One part carries both wheel drives of a cat toy car. Datum: middle of the axle line; u rear, v up, w left. The left drive is listed; the right is the same turned half a turn about u.

1. Motor: 10 mm round, 8 mm over top and bottom flats, 15 long; axis (−12, 4.6), front face w 6.8, nose 4 mm. It enters from the right.
2. Gear pins, 1 mm, starting at w 7.3: (−7.10, 1.99) and (−5.71, −3.69). Their gears run on faces just under w 9.2 and 10.2; the lowest teeth are at w 8.6.
3. Axle: 2 mm, 486 rpm, inner end w 4.8, collar from w 8.5, 15 N here.
4. Lid at w 14.2: hole 1.52 mm at (−0.3, −6.9), slot at (−15.5, 7), 1.7 mm tapping screws at (−17.7, 0) and (−2.8, 7).
5. Shafts within a 0.11 mm zone.
6. Room: u −19.8 to 7, v ±10.4. Behind u −1 the lower shell rises toward the rims: at w ±14.2 it leaves room only down to v −6.5 at u 7. Within w ±3.5 the head of the port cover's tether starts at u 6.7, from v 3.5 up.
7. 200,000 a year.

Both drives share one moulding, so motors, pins and the axles' inner bearings are all placed by one part, with no joint between them. The half-turn symmetry lets the mould part in the middle: each half forms one gear chamber and the seat of the motor that enters from its side.

Acetal is the material because the axle runs straight in it. Between the chamfers the 2.1 mm bore supports 3.1 mm of axle, so 15 N makes 15 / (2 × 3.1) = 2.4 MPa.

Gear pins press into 0.98 mm holes in raised bosses. The bosses end 0.1 mm under each gear and serve as its running face, and the taller one grips its pin over about 2.4 mm.

The chamber floor is at w 8.4, which clears the lowest teeth and leaves 1.6 mm in front of the motor. Behind the motors the block is hollowed to a 1.4 mm web, to avoid a thick lump that would sink and pull the bores out of place.

Two 1.5 mm pegs on each rim place the lid.

CAD program (build123d, mm):

```python
"""Gear frame."""

import functools
import math
from build123d import *

DRAFT = 0.6
LEAD_IN = 0.3  # at bores, pegs and pockets
AXLE_IN = 4.8
STAGES = ((9, 28, 0.3), (9, 30, 0.3), (9, 25, 0.4))  # pinion, wheel and module
MOTOR_AT, FIRST_GEAR_WAY = (-12, 4.6), -28
PIN_D = 1
PIN_IN = 7.3
PIN_TIGHT = 0.02
FLOOR, RIM, LID_T, FLOAT = 8.4, 14.2, 1.2, 0.1
SECOND_Z = (10.2, 11.6)
PIN_BOSS_R = 1.2
FIRST_SEAT = 9.2
MOTOR_D = 10
MOTOR_FLATS = 8
MOTOR_FACE = 6.8
MOTOR_NOSE_D = 4
CASE_FRONT, CASE_REAR, CASE_H, CASE_SHOULDER, CASE_TAIL_H, CASE_R, CASE_WALL = -19.6, 6.8, 20, -1, 9.6, 5, 1.15
CASE_WEB = 1.4
MOTOR_BAY = -5.8
AXLE_BORE = 2.1
BEARING_R = 2.2
LID_SCREWS = ((-17.7, 0), (-2.8, 7))
LID_PEGS = ((-15.5, 7), (-0.3, -6.9))
PEG_D = 1.5
PILOT_D = 1.35
SCREW_BOSS_R = 1.8
LID_OUT = RIM + LID_T
UP = (Align.CENTER, Align.CENTER, Align.MIN)


def sin(degrees):
    return math.sin(math.radians(degrees))


def cos(degrees):
    return math.cos(math.radians(degrees))


def level(z):
    return Plane.XY.offset(z)


def post(at, radius, tip, root, draft=DRAFT):
    """A round boss or core pin along z, of that radius at its tip."""
    wide = radius + abs(root - tip) * math.tan(math.radians(draft))
    return Solid.make_cone(radius, wide, abs(root - tip), Plane((*at, tip), z_dir=(0, 0, root - tip)))


def pilot(at, floor, mouth):
    """The cored hole for a tapping screw, with a lead-in."""
    lead_in = mouth + math.copysign(0.3, floor - mouth)
    tip = PILOT_D / 2 - (abs(floor - mouth) - 2) * math.tan(math.radians(DRAFT))
    return post(at, tip, floor, mouth).fuse(post(at, PILOT_D / 2 - 0.05, lead_in + (lead_in - mouth) / 3, mouth, 40))


def lead_in(at, d, mouth, inward, deep=LEAD_IN):
    """The chamfer at the mouth of a hole that runs along z, that way."""
    return Solid.make_cone(d / 2 + deep, d / 2 - 0.1, deep + 0.1, Plane((*at, mouth), z_dir=(0, 0, inward)))


def peg(d, root, tip):
    """A straight peg on the z axis, with a lead-in."""
    with BuildPart() as part:
        with BuildSketch(level(root)):
            Circle(d / 2)
        extrude(amount=tip - root)
        chamfer(part.edges().filter_by(GeomType.CIRCLE).sort_by_distance((0, 0, tip))[0], LEAD_IN)
    return part.part


def case_outline(more=0.0):
    with BuildSketch() as outline:
        upper = [(CASE_REAR, CASE_TAIL_H / 2), (CASE_SHOULDER, CASE_H / 2), (CASE_FRONT, CASE_H / 2)]
        Polygon(*upper, *((u, -v) for u, v in upper[::-1]), align=None)
        fillet(outline.vertices(), CASE_R)
        if more:
            offset(amount=more)
    return outline.sketch


CENTRES = [module * (pinion + wheel) / 2 for pinion, wheel, module in STAGES]
FIRST_AT = (MOTOR_AT[0] + CENTRES[0] * cos(FIRST_GEAR_WAY), MOTOR_AT[1] + CENTRES[0] * sin(FIRST_GEAR_WAY))
SPAN = math.hypot(*FIRST_AT)
SECOND_WAY = math.degrees(math.atan2(FIRST_AT[1], FIRST_AT[0]) + math.acos((SPAN**2 + CENTRES[2] ** 2 - CENTRES[1] ** 2) / (2 * SPAN * CENTRES[2])))
SECOND_AT = (CENTRES[2] * cos(SECOND_WAY), CENTRES[2] * sin(SECOND_WAY))


def motor_outline(more=0.0):
    with BuildSketch() as outline:
        Circle(MOTOR_D / 2 + more)
        Rectangle(2 * MOTOR_D, MOTOR_FLATS + 2 * more, mode=Mode.INTERSECT)
    return outline.sketch


def chamber(z, bay=False):
    """The room for the gears, less the bosses that stand in it; with bay, only the part behind the motors."""
    with BuildSketch(level(z)) as outline:
        add(case_outline(-CASE_WALL))
        for at, radius in [(at, SCREW_BOSS_R) for at in LID_SCREWS] + [(at, 1.3) for at in LID_PEGS]:
            out = (at[0], at[1] + math.copysign(4, at[1])) if at[1] else (at[0] - 4, 0)
            SlotCenterPoint(((at[0] + out[0]) / 2, (at[1] + out[1]) / 2), at, 2 * radius, mode=Mode.SUBTRACT)
        if bay:
            with Locations((MOTOR_BAY, 0)):
                Rectangle(30, 30, align=(Align.MAX, Align.CENTER), mode=Mode.SUBTRACT)
            Circle(BEARING_R, mode=Mode.SUBTRACT)
            with Locations(SECOND_AT):
                Circle(1.5, mode=Mode.SUBTRACT)
            with Locations((LID_SCREWS[1][0], LID_SCREWS[1][1] - SCREW_BOSS_R + 0.2)):
                Rectangle(4, 6, align=(Align.MAX, Align.MIN), mode=Mode.SUBTRACT)
    return outline.sketch


def tapered(sketch, amount, angle=DRAFT):
    """The sketch drawn along z, every side leaning in, or out if the angle is negative."""
    with BuildPart() as part:
        extrude(sketch, amount=abs(amount), dir=(0, 0, math.copysign(1, amount)))
        sides = [f for f in part.faces() if abs(f.normal_at().Z) < 0.5]
        draft(sides, Plane((0, 0, sketch.center().Z), z_dir=(0, 0, amount)), angle)
    return part.part


@functools.cache
def make_gear_frame():
    turned = Rot(180, 0, 0)
    with BuildPart() as half:
        add(tapered(case_outline(), RIM))
        add(tapered(chamber(RIM), FLOOR - RIM), mode=Mode.SUBTRACT)
        add(tapered(chamber(RIM, bay=True), CASE_WEB / 2 - RIM) - Solid.make_box(60, 60, 10, Plane((-30, -30, FLOOR + 0.5))), mode=Mode.SUBTRACT)
        add([Pos(*at) * peg(PEG_D, RIM, LID_OUT) for at in LID_PEGS])
        add([pilot(at, RIM - 4.8, RIM) for at in LID_SCREWS], mode=Mode.SUBTRACT)
        for at, top in ((FIRST_AT, FIRST_SEAT - FLOAT), (SECOND_AT, SECOND_Z[0] - FLOAT)):  # the pins are pressed into the bosses that their gears run on
            add(post(at, PIN_BOSS_R, top, FLOOR))
            with Locations((*at, PIN_IN)):
                Cylinder((PIN_D - PIN_TIGHT) / 2, 4, align=UP, mode=Mode.SUBTRACT)
            add(lead_in(at, PIN_D, top, -1), mode=Mode.SUBTRACT)
        with Locations((0, 0, AXLE_IN - 0.4)):
            Cylinder(AXLE_BORE / 2, FLOOR, align=UP, mode=Mode.SUBTRACT)
        add(lead_in((0, 0), AXLE_BORE, FLOOR, -1, 0.2), mode=Mode.SUBTRACT)
    with BuildPart() as seat:
        add(tapered(Pos(*MOTOR_AT, MOTOR_FACE) * motor_outline(0.02), -MOTOR_FACE - FLOOR - 0.2, -0.52))
        with Locations((*MOTOR_AT, MOTOR_FACE)):
            Cylinder(MOTOR_NOSE_D / 2 + 0.02, 2, align=UP)
    with BuildPart() as part:
        add([half.part, turned * half.part])
        add([seat.part, turned * seat.part], mode=Mode.SUBTRACT)
    return part.part


result = make_gear_frame()
```
